- The job: span a cabinet's width under the deck, between two longitudinal beams whose inner faces are 626.2 mm apart. Those beams are 120 mm high, with their long edges rounded to 9 mm and their tops level with this one's.
- Each cabinet has three, all alike; two stand under a robot arm. The arm's support ribs bear on the deck along the rail, from 312 mm to the far end, measured from the loading-side end.
- Emergency stop, arm turned across the rail: 5.3 kN down at 487 mm. Arm turned along it: up to 1,500 N m of bending.
- Sag under the arm at most 0.05 mm.
- M6 deck screws come down on the centreline at 88.1 and 268.1 mm.
- 150 mm of height is free below the deck.
- 180 a year, used indoors.

Between the beams' rounded edges both ends butt against flat faces, so a square saw cut at 626.2 mm is all the shaping they need. Box tube also gives a closed outline to weld around.

I take 60 x 120 x 6 mm with the long side upright. Under 5.3 kN at 487 mm it sags about 0.02 mm. A 60 x 60 x 5 mm tube would sag 0.11 mm and miss the limit. If one rail took the full 1,500 N m, the stress would be 1,500,000 / 60,000 = 25 MPa, which is low for S235. The height also matches the beams at each end, so the weld runs down their full face. At the beams' rounded edges, though, the top and bottom walls meet a flared groove and no flat: fill it with weld, and grind the top flush for the deck.

The two deck holes are tapped M6 in the 6 mm top wall. Both lie clear of the stretch that the arm's ribs cover, where no screw could be driven. The third rail carries far less, but keeping it identical means one saw stop and one drilling jig.

CAD program (CadQuery, mm):

```python
"""Cross rail. It lies along z, with its loading-side end at z = 0 and its top on +y."""

import cadquery as cq

SHEET = 1.9
WIDTH = 750
POST = (60, 60, 5)
RAIL = (60, 120, 6)

POST_X = (SHEET + POST[0] / 2, WIDTH - SHEET - POST[0] / 2)
CROSS_RAIL_SCREW_X = (150, 330)


def tube(section, length):
    """Box tube along z from 0."""
    wide, high, wall = section
    outside = cq.Workplane("XY").rect(wide, high).extrude(length).edges("|Z").fillet(1.5 * wall)
    inside = (
        cq.Workplane("XY")
        .rect(wide - 2 * wall, high - 2 * wall)
        .extrude(length)
        .edges("|Z")
        .fillet(wall / 2)
    )
    return outside.cut(inside)


def make_cross_rail():
    start = POST_X[0] + RAIL[0] / 2
    screws = (
        cq.Workplane("XZ", origin=(0, RAIL[1] / 2, 0))
        .pushPoints([(0, x - start) for x in CROSS_RAIL_SCREW_X])
        .circle(6 / 2)
        .extrude(RAIL[2])
    )
    return tube(RAIL, WIDTH - 2 * start).cut(screws)


result = make_cross_rail()
```
